- Carries the torque of a holding brake from its friction disc to the shaft, while the disc slides freely along it.
- Datum: the shaft's 23 mm shoulder, against which the part stops; distances rearward.
- Shaft seat: 20.04 across, 12 long. A 6 × 6 key lies from 1 to 17 and stands 2.5 above the seat.
- Disc: 6 thick, from 6.8 to 12.8, with a 27 square hole whose corners are R2. It comes on from the rear.
- A brake plate with a 27 bore begins at 12.8 and must not be touched.
- Torque up to 7.6 N m, both ways; the disc may turn by no more than half a degree on it.
- One per motor, 3,000 a year.

The disc's square hole sets the form: a square 26.92 over its flats, 0.08 smaller than the hole. With flats that bear out to 11.2 from their middle, this lets the disc turn by about 0.4° in all, and by less once the press fit has swelled the hub.

I turn it from 42CrMo4, mill the square, broach the keyway and blacken it. The bore is 20, so it presses on the 20.04 seat by 0.04.

The square's corners are cut back to a 35 diameter, which keeps them out of the R2 corners of the hole. The keyway, 2.8 deep, points at one of these corners. There 4.7 mm of steel remain over its middle and 2.3 at its edges; under a flat it would be less than 0.7.

At 12 long it ends 0.8 before the brake plate, whose 27 bore the corners could not enter. The rear edges have 0.5 chamfers, because the disc arrives from that side.

CAD program (CadQuery, mm):

```python
"""Brake hub."""

import cadquery as cq

LEAD = 0.5  # chamfer of the bore, the turned corners and the square's rear edges
HUB_SEAT_D = 20
KEY_B = 6
KEY_HUB = 2.8
HUB_W = 27
HUB_D = 35
HUB_L = 12
HUB_PLAY = 0.08  # 0.05 once the press fit has swelled the hub, which lets the disc turn by 0.26 degrees in all

square = (
    cq.Workplane("XY")
    .rect(HUB_W - HUB_PLAY, HUB_W - HUB_PLAY)
    .extrude(HUB_L)
    .faces(">Z")
    .edges()
    .chamfer(LEAD)  # leads it into the disc
    .rotate((0, 0, 0), (0, 0, 1), 45)
)
keyway = cq.Workplane("XY").box(HUB_SEAT_D / 2 + KEY_HUB, KEY_B, HUB_L, centered=(False, True, False))
hub = (
    cq.Workplane("XY")
    .circle(HUB_D / 2)
    .circle(HUB_SEAT_D / 2)
    .extrude(HUB_L)
    .edges("%CIRCLE")
    .chamfer(LEAD)
    .intersect(square)
    .cut(keyway)
)

result = hub
```
